Cover for the open end of a robot joint's housing, removed by a dealer to reach the electronics. Heights in mm along the joint's axis, from where the housing's axes cross.

- Housing: 150 outside; mouth 142; an inner groove, 143.6 across, from height 27 to 31.
- Its end face slopes by 15° and crosses the axis at height 56. A foam gasket, 2 thick, lies on it and must be squeezed by about 0.7.
- On the face's high side the housing opens into a branch for the cables. That cuts away the mouth's wall up to height 63, and the groove for 53° to each side.
- Inside: a circuit board 104 across with its top at height 66, and wires looping up to 81.
- The outside should run on flush from the housing.
- No tools to fit it; dust and splashes, IP54; light knocks.
- 240 a year.

At 240 a year an injection mould with a sloping seam and undercut barbs is hard to repay, so the cap is printed in ASA, which is tough enough for knocks, and then painted.

The wires decide its height. The crown stands at 86 mm with a 2 mm wall, so its inside lies at 84 mm, 3 mm above the loops. The crown stays flat to a radius of 53 mm, just beyond the board's edge, and then curves down into the sloping seam, flush with the 150 mm housing.

A skirt 1.6 mm thick enters the mouth with 0.2 mm play. Three barbs, each 16 mm wide, overlap the mouth by 0.5 mm and snap into the groove. One stands at the low side and the others 60° from the high side, just clear of the branch's opening. Between them the thin skirt is free to give. The cap is drawn with its rim 1.3 mm from the housing's face, but the foam lifts it by 0.1 mm until the barbs meet the groove's upper edge. The rim then stops about 1.4 mm from the face, and that squeezes the 2 mm gasket by about 0.6 mm, close to the 0.7 mm asked.

CAD program (build123d, mm):

```python
"""Cap 32."""

import functools
import math
from dataclasses import dataclass
from build123d import *

JOINT_GAP = 0.5
SEAM_SLOPE = 15
GASKET_T = 2
GASKET_SQUEEZE = 0.7
CAP_WALL = 2
MOUTH_WALL = 4
BARB_ANGLES, BARB_W, BARB, CAP_SKIRT = (60, 180, 300), 16, 0.5, 1.6
BOARD_T = 1.6
BOARD_STANDOFF = 10
END_WALL = 9
SEAT_STEP = 1
RING_T = 3
RING_GAP = 0.7
OUTPUT_RING_Z = 5.1
EDGE = {4: 6.5, 5: 7, 6: 8}  # from a socket's mouth to its radial screws


@dataclass(frozen=True)
class Tail:
    """What sits behind a motor: bearing, brake, encoders and board"""

    name: str
    shaft_d: float
    shaft_bore: float
    bearing_d: float
    tube_d: float
    tube_bore: float
    tube_bearing_d: float
    brake_d: float
    brake_h: float
    brake_pcd: float
    standoff_pcd: float
    standoff_h: float
    board_d: float
    notch_at: float
    notch_w: float
    phases: str = "UVW"  # on the motor socket's pins
    pegs: tuple = ()  # holes for the sockets' pegs

    @property
    def brake_bore(self):
        return self.shaft_d - SEAT_STEP

    @property
    def motor_ring_bore(self):
        return self.brake_bore - SEAT_STEP

    @property
    def output_ring_bore(self):
        return self.tube_d - SEAT_STEP

    @property
    def ring_d(self):
        return self.shaft_d + 12


LARGE = Tail("Large", shaft_d=25, shaft_bore=21, bearing_d=37, tube_d=20, tube_bore=16.2, tube_bearing_d=27, brake_d=66, brake_h=16, brake_pcd=57,
             standoff_pcd=76, standoff_h=20, board_d=104, notch_at=33, notch_w=18, phases="VUW", pegs=((21.25, -4.85), (21.25, 5.85), (22.25, -28.35), (22.25, -17.65), (0, 41.3)))


@dataclass(frozen=True)
class Drive:
    """One size of joint cartridge. Heights count from the reducer's seat toward the cap"""

    size: int
    ratio: int
    tail: Tail
    housing_d: float
    seam: float  # the cap's seam and crown, from the crossing of the housing's axes
    crown: float
    crown_r: float
    flange_d: float  # reducer
    flange_t: float
    flange_pcd: float
    screw: int
    flange_screw_l: int
    body_d: float
    body_h: float
    output_d: float
    output_h: float
    output_pcd: float
    input_d: float
    input_h: float
    input_pcd: float
    input_screw: float
    input_bore: float
    stator_d: float  # motor
    stack: float
    overhang: float  # of the rotor at each end
    winding: float
    gap_d: float
    rotor_bore: float
    lead_r: float
    lead_hole: float
    sleeve_d: float
    sleeve_t: float
    seat_t: float
    hub_d: float
    hub_screw_l: int
    radial_screw: int
    seal_d: float

    @property
    def lip(self):
        """From the reducer's seat out to the housing's end: flange, screw heads and seal."""
        return self.flange_t + self.screw + 4.5

    @property
    def spigot(self):
        return 2 * EDGE[self.radial_screw]

    @property
    def hub_end(self):
        return -self.lip - JOINT_GAP - self.spigot

    @property
    def stack_top(self):
        return self.input_h + 2 + self.overhang + self.stack

    @property
    def rotor_top(self):
        return self.stack_top + self.overhang

    @property
    def shaft_screw_l(self):
        return round(self.rotor_top - self.input_h + 4)

    @property
    def bearing_z(self):
        return self.stack_top + self.winding + 2

    @property
    def brake_z(self):
        return self.bearing_z + END_WALL

    @property
    def reader_z(self):
        return self.brake_z + self.tail.standoff_h

    @property
    def shaft_top(self):
        return self.reader_z - RING_GAP

    @property
    def board_z(self):
        return self.reader_z + BOARD_T + BOARD_STANDOFF

    @property
    def tube_z(self):
        return self.hub_end + 2.5

    @property
    def tube_l(self):
        return self.reader_z + OUTPUT_RING_Z + RING_T - self.tube_z

    @property
    def groove_z(self):
        """Upper flank of the groove that the cap snaps into, from the crossing of the housing's axes."""
        return round(self.seam - self.housing_d / 2 * math.tan(math.radians(SEAM_SLOPE))) - 5


SIZE_32 = Drive(size=32, ratio=120, tail=LARGE, housing_d=150, seam=56, crown=86, crown_r=22,
                flange_d=142, flange_t=11, flange_pcd=132, screw=5, flange_screw_l=25, body_d=115, body_h=32.5, output_d=97, output_h=25, output_pcd=72,
                input_d=54, input_h=39.5, input_pcd=45, input_screw=4, input_bore=36,
                stator_d=100, stack=26, overhang=1.5, winding=6, gap_d=75, rotor_bore=62, lead_r=43, lead_hole=8,
                sleeve_d=121, sleeve_t=4, seat_t=11, hub_d=134, hub_screw_l=14, radial_screw=6, seal_d=144)
ADD, CUT = Mode.ADD, Mode.SUBTRACT


def outline(points, plane=Plane.XY):
    """A closed outline. A third number rounds that corner; a negative one chamfers it."""
    with BuildSketch(plane) as sketch:
        Polygon(*[p[:2] for p in points], align=None)
        for x, y, size in (p for p in points if len(p) == 3):
            corner = sketch.vertices().sort_by_distance((x, y, 0))[0]
            if size > 0:
                fillet(corner, size)
            else:
                chamfer(corner, -size)
    return sketch.sketch


def turned(points, mode=ADD):
    """A half section (radius, z), revolved."""
    revolve(outline(points, Plane.XZ), Axis.Z, mode=mode)


def ring(outer, inner, z0, z1, mode=ADD):
    turned([(inner / 2, z0), (outer / 2, z0), (outer / 2, z1), (inner / 2, z1)], mode)


def seam_plane(drive):
    return Plane(Pos(0, 0, drive.seam) * Rot(0, -SEAM_SLOPE, 0))


def dome_plane(drive, wall, angle):
    """A level of the large cap's blend, which sweeps from the sloping seam at 0 degrees into the flat crown at 90."""
    rise = math.sin(math.radians(angle))
    slope = math.degrees(math.atan(math.tan(math.radians(SEAM_SLOPE)) * (1 - rise)))
    return Plane(Pos(0, 0, drive.seam + (drive.crown - wall - drive.seam) * rise) * Rot(0, -slope, 0))


def cap_dome(drive, wall):
    with BuildPart() as dome:
        for angle in range(0, 91, 15):
            level, r = dome_plane(drive, wall, angle), drive.housing_d / 2 - drive.crown_r + (drive.crown_r - wall) * math.cos(math.radians(angle))
            with BuildSketch(level):
                Ellipse(r / level.z_dir.Z, r)
        loft()
        extrude(dome.faces().filter_by(GeomType.PLANE).sort_by(Axis.Z)[0], drive.seam, dir=(0, 0, -1))
    return dome.part


def dome_skirt(drive, outer, inner, low):
    with BuildPart() as skirt:
        ring(drive.housing_d, inner, low, drive.crown)  # its root runs out to the wall
        split(bisect_by=dome_plane(drive, CAP_WALL, 18), keep=Keep.TOP)
        ring(outer, inner, low, drive.crown)
        add(cap_dome(drive, CAP_WALL / 2), mode=Mode.INTERSECT)
    return skirt.part


@functools.cache
def make_cap(drive):
    r, top, edge, domed = drive.housing_d / 2, drive.crown, drive.crown_r, drive is SIZE_32
    face, hook = r - MOUTH_WALL - 0.2, drive.groove_z - 0.1
    barb = [(face - 0.4, hook - 3.6), (face + 0.2 + BARB, hook - 1.1), (face + 0.2 + BARB, hook - 0.5), (face - 0.4, hook + 0.6)]
    skirt, sweep = (2 * face, 2 * (face - CAP_SKIRT), hook - 3.6), math.degrees(BARB_W / face)  # the skirt gives between its three barbs
    with BuildPart() as cap:
        if domed:
            add(cap_dome(drive, 0))
            add(cap_dome(drive, CAP_WALL), mode=CUT)
        else:
            turned([(r, 0), (r, top, edge), (0, top), (0, top - CAP_WALL), (face - CAP_SKIRT, top - CAP_WALL, 4), (face - CAP_SKIRT, top - 7), (r - CAP_WALL, top - 7), (r - CAP_WALL, 0)])
        split(bisect_by=seam_plane(drive).offset(GASKET_T - GASKET_SQUEEZE), keep=Keep.TOP)
        if domed:
            add(dome_skirt(drive, *skirt))
        else:
            ring(*skirt, top - 7)
        for angle in BARB_ANGLES:
            revolve(outline(barb, Plane.XZ.rotated((0, 0, angle - sweep / 2))), Axis.Z, sweep)
    return cap.part


result = make_cap(SIZE_32)
```
